All cables enter a router through a connector station behind its right column. Design the part that carries it; 30 a year. Positions are x outward from the column's centreline and z above the floor.

- Column: 300 wide, flat rear face, top at z 1,030. The bridge's foot stands on it up to z 1,075, its rear edge flush with the column's rear face, but it can be set up to 5 further back. M8 threads at x -70 and 110, z 720 and 990; earth stud M8 at x 20, z 720.
- Cable holes in the column: 45 at x -85, z 845, 900, 955; 50 at x -25, z 930, and at x 50, z 790 and 860.
- Four size 16B sockets (opening 36 x 86, M4 at 32 x 103), plugged in from the front beside the column: x 197.5 to 392.5 at 65 pitch, z 745.
- Five M12 x 1.5 glands: x 214 to 342, z 850.
- Circuit board on four press-in posts, 4.2 holes, 100 x 60 about x 330, z 1,040.
- Gasketed cover 570 x 460 with 20 lips above and below, centred at x 155, z 905; M5 screws.
- Seating a plug takes 200 N.

The sockets have to be reached from the front, so the plate must stand out beyond the column and still be stiff. I use one flat S235 plate, 580 x 500 x 8, laser-cut, then drilled and tapped. It reaches 295 past the column's side.

It also rises past the column's top and covers the bridge's foot. That foot can stand up to 5 proud of the column's rear face, and would then keep the plate from lying flat. A recess that clears it by 1 would leave only 2 of the plate's 8. So I keep the plate flat, and ask the bridge's designer to cut the foot's rear edge back 6, which leaves 1 clear at worst.

Pushing a plug into the outermost socket bends it back from the nearest column screws: 200 x 282 / (482 x 8² / 6) = 11 MPa. The 8 mm is there mainly for threads. M4, M5 and M12 x 1.5 are all cut straight into the plate, so no nuts are needed behind it.

Between each socket's opening and its M4 threads 6.5 of metal remains, and 29 between neighbouring openings. Ten M5 holes at 130 pitch, in two rows 482 apart, pull the cover's lips down evenly on their gasket. The outside edges are broken 0.3.

The part in CadQuery (millimetres):

```python
"""Plug panel, about the middle of the face that lies on the column: x runs inward, y up and z to the rear.
The machine's x, in which the places below are given, is 1750 at the column's centreline."""

import cadquery as cq


def pair(half, middle=0):
    return (middle - half, middle + half)


def row(count, pitch, middle=0):
    return tuple(middle + pitch * (k - (count - 1) / 2) for k in range(count))


def grid(xs, ys, zs=0):
    """All points with these coordinates; each is a number or a tuple."""
    xs, ys, zs = (v if isinstance(v, tuple) else (v,) for v in (xs, ys, zs))
    return [(x, y, z) for x in xs for y in ys for z in zs]


CLEAR = {3: 3.4, 4: 4.5, 5: 5.5, 6: 6.6, 8: 9, 10: 11, 12: 13.5, 16: 17.5}
BREAK = 0.3  # chamfer on cut edges that a hand meets
LANES, LANE_X, LANE_HOLE = row(3, 55), 1665, 45  # cable ways up the right column
DRIVE_LANE_X = 1725
CABLE_HOLE = 50
LIP = 20
BOARD_HOLES = (pair(50), pair(30))
COLUMN_BOX, COLUMN_BOX_AT, COLUMN_BOX_SCREWS, PANEL = (570, 460, 150), (1905, 905), 5, 8
PANEL_SCREWS, EARTH_STUD = (pair(90, 1770), (720, 990)), (1770, 720)
LANE_Z = 900
X_DRIVE_Z = 930
Y_DRIVE_X = 1800
Y_DRIVE_Z = (860, 790)
PLUGS, PLUG_Z = row(4, 65, 2045), 745
PLUG_HOLES = (pair(16), pair(51.5))  # size 16B bulkhead housing to EN 175301-801: four M4 at 32 x 103
COLUMN_BOARD_AT, PANEL_GLANDS = (2080, 1040), grid(row(5, 32, 2028), 850)


def holes(piece, d, points):
    return piece.pushPoints(points).circle(d / 2).cutBlind(PANEL)


def rounded(wide, high, radius, points=((0, 0),)):
    return cq.Workplane("XY").pushPoints(points).rect(wide, high).extrude(PANEL).edges("|Z").fillet(radius)


def lip_holes(size, z=0, count=2):
    return grid(row(count, (size[0] - 50) / (count - 1)), pair(size[1] / 2 + LIP - 9), z)


def panel_ways():
    """Cable holes (x, z, d) from the right column into its box."""
    return ([(LANE_X, LANE_Z + lane, LANE_HOLE) for lane in LANES] + [(DRIVE_LANE_X, X_DRIVE_Z, CABLE_HOLE)]
            + [(Y_DRIVE_X, z, CABLE_HOLE) for z in Y_DRIVE_Z])


def on_panel(x, z):
    """A point of the machine's x and z, on the column box's panel."""
    return (COLUMN_BOX_AT[0] - x, z - COLUMN_BOX_AT[1])


piece = rounded(COLUMN_BOX[0] + 10, COLUMN_BOX[1] + 2 * LIP, 5).faces("|Z").edges().chamfer(BREAK)
piece = holes(piece, 5, lip_holes(COLUMN_BOX, 0, COLUMN_BOX_SCREWS))
for x, z, d in panel_ways() + grid(*PANEL_SCREWS, CLEAR[8]) + grid(*EARTH_STUD, CLEAR[8]):
    piece = holes(piece, d, [on_panel(x, z)])

# cut-outs for size 16B heavy connectors
piece = piece.cut(rounded(36, 86, 3, [on_panel(x, PLUG_Z) for x in PLUGS]))
piece = holes(piece, 4, [on_panel(x + dx, PLUG_Z + dz) for x in PLUGS for dx, dz, _ in grid(*PLUG_HOLES)])

piece = holes(piece, 12, [on_panel(x, z) for x, z, _ in PANEL_GLANDS])
board_x, board_y = on_panel(*COLUMN_BOARD_AT)
piece = holes(piece, 4.2, [(board_x + dx, board_y + dy) for dx, dy, _ in grid(*BOARD_HOLES)])

result = piece
```
